This part joins a carriage leg to its steerable wheel fork, and the fork turns on it. Twenty a year.

Heights are from the top of a 3 mm steel disc that gets welded to the part; its bore is 16.2 mm.

Above: the leg, a 25 mm square tube with a 2 mm wall and a weld seam inside one face. Its lower end stands 25 mm up and must rest on your part. An M6 bolt enters at 35 mm, through the wall opposite the seam.

Below: two plain bearings of 16 mm bore, between 14 and 42 mm down. Under them come two disc springs, 16.3 mm bore, which must be held at 1.25 mm each by a washer and an M8 screw pulled tight on the part's end. They press with 600 N.

Worst load: a 200 N sideways shove at the ground, 419 mm below the disc's top. Expect mud and water.

The shove decides the steel. It bends the pin at the disc with 200 × 0.419 = 84 N m. In a 15.94 mm pin that is 211 MPa, which leaves S235 almost nothing, so I take S355. That sum leaves out the notch: the pin meets the neck just where it bends most, and in a sharp corner repeated shoves could start a crack. So a 1 mm radius joins the two. By the handbook it still raises the stress at its surface about 1.9 times, to 400 MPa. That is past the yield point, but only in a thin skin, which this tough steel survives; thousands of such shoves could still crack it. I have asked the disc's designer for a 1.5 mm chamfer at the top of the bore, as the radius would otherwise keep the disc off the neck.

It is turned in one piece from bar. The pin is 44.5 mm long: the lower bearing ends at 42 mm, and two springs at 1.25 mm make up the rest. The screw can then be tight on the end while the springs keep their set height. The M8 thread is 18 mm deep, and its drilled hole stops well short of the highly stressed section at the disc.

Above the disc a 22 mm neck widens to a 25 mm collar, on which the leg stands. The 40 mm head is milled to 20.6 mm square, which leaves 0.2 mm a side for adhesive in the 21 mm tube. A shallow flute clears the weld seam, and a 3 mm chamfer leads the head in. The M6 and M8 holes are drilled and tapped after the disc is welded on.

Mud and water will rust this steel, so the neck and the disc are painted after tapping. The pin stays free of paint, as its bearings leave only 0.03 mm a side; it must be greased when the fork goes on, and again each season.

The model, in CadQuery:

```python
"""Stem."""

from math import radians, tan
import cadquery as cq

LEG_FOOT = 444
STEM_D, STEM_BOLT_Z = 22, 454
STEM_BAR, STEM_SQUARE, STEM_TOP, STEM_LEAD, STEM_COLLAR = 25, 20.6, 484, 3, 3  # the leg stands on the collar, the square head is bonded in it
SEAM_D, SEAM_DEPTH = 16, 0.8  # a flute in the head clears the tube's seam
KINGPIN_D, KINGPIN_SCREW, KINGPIN_TAP, KINGPIN_DRILL = 16, 8, 18, 23  # the stem's lower end is the kingpin
KINGPIN_ROOT = 1  # radius where the kingpin meets the neck; the disc's bore needs a chamfer to clear it
DISC_TOP = 419
DISC_T = 3
LEVER_T = 4
PAD_T = 10
PAD_Z = DISC_TOP - DISC_T - PAD_T
LEVER_Z = PAD_Z - LEVER_T
CROWN_D = 22
CROWN_Z = LEVER_Z - CROWN_D / 2
BUSH_Z = CROWN_Z - CROWN_D / 2 - 2
LINER_T = 1
SPRING_FITTED = 1.25
KINGPIN_END = BUSH_Z - LINER_T - 2 * SPRING_FITTED


def turned(profile):
    """A profile of (radius, z), revolved about z."""
    return cq.Workplane("XZ").polyline(profile).close().revolve(360, (0, 0, 0), (0, 1, 0))


STEM_L, NECK_L, KINGPIN_L = STEM_TOP - DISC_TOP, LEG_FOOT - DISC_TOP, DISC_TOP - KINGPIN_END
KINGPIN_R, SEAM_Y = KINGPIN_D / 2 - 0.03, STEM_SQUARE / 2 - SEAM_DEPTH + SEAM_D / 2
STEM_NECK = [(KINGPIN_R - 0.5, -KINGPIN_L), (KINGPIN_R, 0.5 - KINGPIN_L), (KINGPIN_R, 0), (STEM_D / 2, 0), (STEM_D / 2, NECK_L - STEM_COLLAR), (STEM_BAR / 2, NECK_L - STEM_COLLAR)]
STEM_TIP = [(STEM_BAR / 2, STEM_L - STEM_LEAD), (STEM_BAR / 2 - STEM_LEAD, STEM_L)]

drilled, core = KINGPIN_DRILL - KINGPIN_L, (KINGPIN_SCREW - 1.25) / 2
root = KINGPIN_D / 2 + KINGPIN_ROOT

# the turned blank, with the radius at the kingpin's root
stem = (
    turned([(0, -KINGPIN_L), *STEM_NECK, *STEM_TIP, (0, STEM_L)])
    .edges(cq.selectors.BoxSelector((-root, -root, -0.1), (root, root, 0.1), boundingbox=True))
    .fillet(KINGPIN_ROOT)
)

# the square head and its flute
head = cq.Workplane("XY", origin=(0, 0, NECK_L))
flats = head.circle(STEM_BAR).rect(STEM_SQUARE, STEM_SQUARE).extrude(STEM_L)
flute = head.center(0, SEAM_Y).circle(SEAM_D / 2).extrude(STEM_L)
stem = stem.cut(flats).cut(flute)

# the kingpin's blind thread, with its drilled core
thread = turned([
    (0, -KINGPIN_L),
    (KINGPIN_SCREW / 2, -KINGPIN_L),
    (KINGPIN_SCREW / 2, KINGPIN_TAP - KINGPIN_L),
    (core, KINGPIN_TAP - KINGPIN_L),
    (core, drilled),
    (0, drilled + core / tan(radians(59))),
])

# the tapped cross hole in the head
bolt = cq.Workplane("XZ", origin=(0, 0, STEM_BOLT_Z - DISC_TOP)).circle(6 / 2).extrude(STEM_SQUARE / 2, both=True)

result = stem.cut(thread).cut(bolt)
```
